A driverless tow tractor has a welded frame with an upright at each front corner. Design that upright, one shape for left and right, 40 a year. Heights count from its foot, depths from its front face.

- A lower rail, 40 mm wide and 30 mm high, meets its rear face at the foot, 40 mm back. A cross tube, 40 mm deep and 30 mm high, meets its inner side there.
- A sloping strut meets the rear face from 139 to 182 mm up.
- The control panel's sheet lies over the top. Its underside rises backward at 45.6° from 141 mm at the front face.
- M5 screws enter the front, in the middle of its width, at 15, 107 and 130 mm, and the outer side at 15 and 138 mm, 22 mm back.
- A person stepping on the deck sends up to 1,000 N down the strut.
- Indoor use, wet at times.

The post joins three tubes and gives the covers their threads, so it needs flat faces on every side. A 40 × 40 mm S235 tube with 3 mm walls offers them straight from the saw. The strut's 1,000 N comes in at 45.6°: about 710 N presses the post down, and 700 N pushes it forward some 160 mm above the foot. On a section of about 430 mm² the first gives under 2 MPa. The second bends the post by up to 112 N m, which is 23 MPa at a section modulus of about 4,900 mm³. Together that is about 25 MPa, against a yield of 235 MPa. Strength doesn't set the wall.

The foot is cut square. The top is mitred at 45.6°, so the control panel lies flat on it; the post is 141 mm high in front and 182 mm behind.

The screws go into M5 rivet nuts in 7 mm holes, countersunk to 8 mm so that the heads sit flush under the sheets. Both sides carry the two side holes, which makes one part fit left and right. The spare holes face inward, and the upper one vents the tube.

The model, in build123d:

```python
"""Front post. It lies along x: the foot is at x = 0, the front face at y = 20, and z runs across from the middle of its width.
The places above the tube's own are the vehicle's: x across, y back from the nose, z up from the floor."""

import math
from collections import namedtuple
from build123d import *

LENGTH, HALF = 1200, 358  # HALF: centre line to the outside of a side panel
SKIRT_Z = 60
NOSE_Z = 202
DECK_Z = 300
HUMP_Z = 448
BROW_Y = 96
HUMP_FOOT, HUMP_FRONT, HUMP_BACK, TAIL_Y = 600, 742, 880, 1000
SKIN = 2
HINGE_X = 262
HINGE_LEAF = 6
HINGE_PIN = 6.5
HINGE_HOLES = (30, 15)
TUBE_W, TUBE_D, TUBE_WALL, TUBE_R = 40, 30, 3, 4
BRACKET = 3
RAIL_X = HALF - SKIN - TUBE_W / 2
INNER_X = RAIL_X - TUBE_W / 2
LOW_Z, TOP_Z, ROOF_Z = SKIRT_Z + TUBE_D, DECK_Z - SKIN, HUMP_Z - SKIN  # upper faces of the three levels
POST_BACK = SKIN + TUBE_W
WHEEL_POST = 110  # axle to the middle of each wheel post
DECK_TUBES = (437, 557)
ROOF_TUBES = (768, 858)
RIVET_NUTS = {5: (7, 9.8), 6: (9, 12), 8: (11, 12.9)}
RIVET_SINK = 0.5
FRONT_PAN_BOLTS = (425, 645)
PAN_FLOOR_BOLTS_X = 110
REAR_PAN_BOLTS = (950, 1015)
GUTTER_BOLTS_X = 150
AXLE_Y = 805
BEAM_Y = 125
BUFFER_STUD = 6
BATTERY = (306, 169, 211)
BATTERY_Y = 300
TRAY_W = BATTERY[1] + 4 * BRACKET  # over its walls and their bends
FLOOR_TUBE_Y = BATTERY_Y + (TRAY_W + TUBE_W) / 2
ROD_REACH = 103
RODS_Y = (BATTERY_Y - ROD_REACH, BATTERY_Y + ROD_REACH)
SCANNER_X = -245
FOOT_X = 60
SCANNER_FOOT_BOLTS = [(x, SKIN + TUBE_W / 2) for x in (-FOOT_X, FOOT_X)]
SENSOR_BOLTS = (88, 111)
CLIP_Z = 200
CLIP_ARM = 17
RAIL_CLIPS_X, RAIL_CLIPS_Y, NOSE_CLIPS_X, NOSE_CLIPS_Y = INNER_X + 11, (250, 390, 520), (-100, 200), 14
BRIDGE_Y = 165
BRIDGE_PITCH = 18
SIDES = (1, -1)  # left, right
PROFILE = [(0, SKIRT_Z), (0, NOSE_Z), (BROW_Y, DECK_Z), (HUMP_FOOT, DECK_Z), (HUMP_FRONT, HUMP_Z), (HUMP_BACK, HUMP_Z), (TAIL_Y, DECK_Z), (LENGTH, DECK_Z)]
FASCIA_LINE, HUMP_LINE, TAIL_LINE = PROFILE[1:3], PROFILE[3:5], PROFILE[5:7]
FASCIA_TILT, HUMP_TILT, TAIL_TILT = (math.degrees(math.atan2(b[1] - a[1], b[0] - a[0])) for a, b in (FASCIA_LINE, HUMP_LINE, TAIL_LINE))


def at(x=0, y=0, z=0, turn=(0, 0, 0)):
    return Location((x, y, z), turn)


def facing(origin, z_dir, x_dir):
    return Plane(origin, x_dir, z_dir).location


FLIP = (180, 0, 0)
TO_FRONT = (90, 0, 0)
NOSE, REAR = at(turn=TO_FRONT), facing((0, LENGTH, 0), (0, 1, 0), (-1, 0, 0))  # on both, y is the height
FASCIA, HUMP, TAIL = (at(0, *line[0], (tilt, 0, 0)) for line, tilt in ((FASCIA_LINE, FASCIA_TILT), (HUMP_LINE, HUMP_TILT), (TAIL_LINE, TAIL_TILT)))
DECK, ROOF = at(z=DECK_Z), at(z=HUMP_Z)


def on_side(side, y, z):
    return at(side * HALF, y, z, (0, side * 90, 0))


def inset(line, depth, y=None, z=None):
    """The point at y or z on a slope of the body, moved inward by depth."""
    (y0, z0), (y1, z1) = line
    slope = (z1 - z0) / (y1 - y0)
    z0 -= depth * math.hypot(1, slope)
    return (y, z0 + slope * (y - y0)) if z is None else (y0 + (z - z0) / slope, z)


def both(x, ys):
    return [(side * x, y) for y in ys for side in SIDES]


LOW_ROW, TOP_ROW = SKIRT_Z + TUBE_D / 2, TOP_Z - TUBE_D / 2
SIDE_HOLES = [(24, LOW_ROW), (236, LOW_ROW), (454, LOW_ROW), (662, LOW_ROW), (1183, LOW_ROW), (24, 198), (116, TOP_ROW), (674, TOP_ROW), (847, TOP_ROW), (807, 417)]
NOSE_HOLES, LIP_HOLES, FASCIA_HOLES = both(RAIL_X, (LOW_ROW, 167)), both(RAIL_X, (190,)), both(RAIL_X, (69,))
BROW_HOLES = both(RAIL_X, (120,)) + both(116, (120,))
DECK_HOLES = both(RAIL_X, DECK_TUBES) + [(0, y) for y in DECK_TUBES]
HUMP_HOLES = both(RAIL_X, (41, 162))
ROOF_HOLES = both(RAIL_X, (777, 848)) + both(245, ROOF_TUBES[:1]) + [(0, ROOF_TUBES[0])]
REAR_HOLES = both(RAIL_X, (LOW_ROW + 20, 250))
SIDE_SCREWS = [on_side(side, y, z) for side in SIDES for y, z in SIDE_HOLES]
NOSE_SCREWS, LIP_SCREWS, FASCIA_SCREWS, BROW_SCREWS, DECK_SCREWS, HUMP_SCREWS, ROOF_SCREWS, REAR_SCREWS = (
    [face * at(*hole) for hole in holes]
    for face, holes in ((NOSE, NOSE_HOLES), (NOSE, LIP_HOLES), (FASCIA, FASCIA_HOLES), (DECK, BROW_HOLES), (DECK, DECK_HOLES), (HUMP, HUMP_HOLES), (ROOF, ROOF_HOLES), (REAR, REAR_HOLES))
)
RIDGE_Y = HUMP_BACK + HINGE_PIN * math.tan(math.radians(-TAIL_TILT / 2))  # the rear hinges straddle the ridge
REAR_HINGES = [at(side * HINGE_X, RIDGE_Y, HUMP_Z + HINGE_PIN) for side in SIDES]


def leaf_screws(hinges, way):
    return [hinge * at(side * HINGE_HOLES[0] / 2, way * HINGE_HOLES[1], HINGE_LEAF - HINGE_PIN) for hinge in hinges for side in SIDES]


ROOF_HINGE_SCREWS = leaf_screws(REAR_HINGES, -1)
UNDER_LEAF = at(z=-HINGE_LEAF - SKIN)
POST_CLIPS = [facing((side * INNER_X, AXLE_Y + y, CLIP_Z + CLIP_ARM), (-side, 0, 0), (0, 0, -1)) for side in SIDES for y in (-WHEEL_POST, WHEEL_POST)]
RAIL_CLIPS = [facing((side * RAIL_CLIPS_X, y, TOP_Z - TUBE_D), (0, 0, -1), (side, 0, 0)) for side in SIDES for y in RAIL_CLIPS_Y]
CLIPS = POST_CLIPS + RAIL_CLIPS + [at(x, NOSE_CLIPS_Y, LOW_Z, (0, 0, 90)) for x in NOSE_CLIPS_X]
BRIDGE_BOLTS = [at(side * INNER_X, BRIDGE_Y + way * BRIDGE_PITCH / 2, TOP_ROW, (0, -side * 90, 0)) for side in SIDES for way in SIDES]
FRONT_PAN_HOLES, REAR_PAN_HOLES = both(RAIL_X, FRONT_PAN_BOLTS) + both(PAN_FLOOR_BOLTS_X, (FLOOR_TUBE_Y,)), both(RAIL_X, REAR_PAN_BOLTS)
GUTTER_Z, GUTTER_HOLES = ROOF_Z - TUBE_D, both(GUTTER_BOLTS_X, ROOF_TUBES)
FRAME_NUTS = [
    *[(screw * at(z=-SKIN), 5) for screw in SIDE_SCREWS + NOSE_SCREWS + LIP_SCREWS + FASCIA_SCREWS + BROW_SCREWS + DECK_SCREWS + HUMP_SCREWS + ROOF_SCREWS + REAR_SCREWS],
    *[(screw * UNDER_LEAF, 5) for screw in ROOF_HINGE_SCREWS],
    *[(at(SCANNER_X + x, y, LOW_Z), 5) for x, y in SCANNER_FOOT_BOLTS],
    *[(at(0, y, SKIRT_Z, FLIP), 5) for y in SENSOR_BOLTS],
    *[(at(x, y, SKIRT_Z, FLIP), 5) for x, y in FRONT_PAN_HOLES + REAR_PAN_HOLES],
    *[(at(x, y, GUTTER_Z, FLIP), 5) for x, y in GUTTER_HOLES],
    *[(place, 5) for place in CLIPS + BRIDGE_BOLTS],
    *[(at(side * RAIL_X, BEAM_Y, LOW_Z), BUFFER_STUD) for side in SIDES],
    *[(at(0, y, LOW_Z), 8) for y in RODS_Y],
]
Member = namedtuple("Member", "length depth start end places")  # along x; depth along y; mitres in degrees


def side_member(outer, inner, xs=(RAIL_X, -RAIL_X)):
    """A tube that lies lengthwise or stands, from the (y, z) ends of its outer and its inner face."""
    a, b, c, d = (Vector(0, *p) for p in (*outer, *inner))
    along = (b - a).normalized()
    depth = round((a - c).cross(along).length)
    start, end = (math.degrees(math.atan((p - q).dot(along) / depth)) for p, q in ((a, c), (b, d)))
    return Member(((b + d - a - c) / 2).length, depth, start, end, [facing((a + c) / 2 + Vector(x, 0, 0), (1, 0, 0), along) for x in xs])


FRONT_POST = side_member(((SKIN, SKIRT_Z), inset(FASCIA_LINE, SKIN, y=SKIN)), ((POST_BACK, SKIRT_Z), inset(FASCIA_LINE, SKIN, y=POST_BACK)))


def lies_on(member, place, spot):
    x, y, z = (place.inverse() * spot).position
    on_face = abs(max(abs(y) - member.depth / 2, abs(z) - TUBE_W / 2)) < 0.02
    return on_face and y * math.tan(math.radians(member.start)) < x < member.length + y * math.tan(math.radians(member.end))


def nut_holes(member):
    """The holes of a tube, in its own coordinates. All its copies are drilled alike; the spare holes vent it."""
    found = [(place.inverse() * spot, thread) for place in member.places for spot, thread in FRAME_NUTS if lies_on(member, place, spot)]
    return list({tuple(round(v, 2) for v in own.position): (own, RIVET_NUTS[thread][0]) for own, thread in found}.values())


member = FRONT_POST

with BuildPart() as tube:
    with BuildSketch(Plane.YZ.offset(-TUBE_W)):
        RectangleRounded(member.depth, TUBE_W, TUBE_R)
        RectangleRounded(member.depth - 2 * TUBE_WALL, TUBE_W - 2 * TUBE_WALL, TUBE_R - TUBE_WALL, mode=Mode.SUBTRACT)
    extrude(amount=member.length + 2 * TUBE_W)
    for x, mitre, keep in ((0, member.start, Keep.TOP), (member.length, member.end, Keep.BOTTOM)):
        split(bisect_by=Plane((x, 0, 0), z_dir=(1, -math.tan(math.radians(mitre)), 0)), keep=keep)
    for spot, d in nut_holes(member):
        with Locations(spot):
            CounterSinkHole(d / 2, d / 2 + RIVET_SINK, 2 * TUBE_WALL, 90)

result = tube.part
```
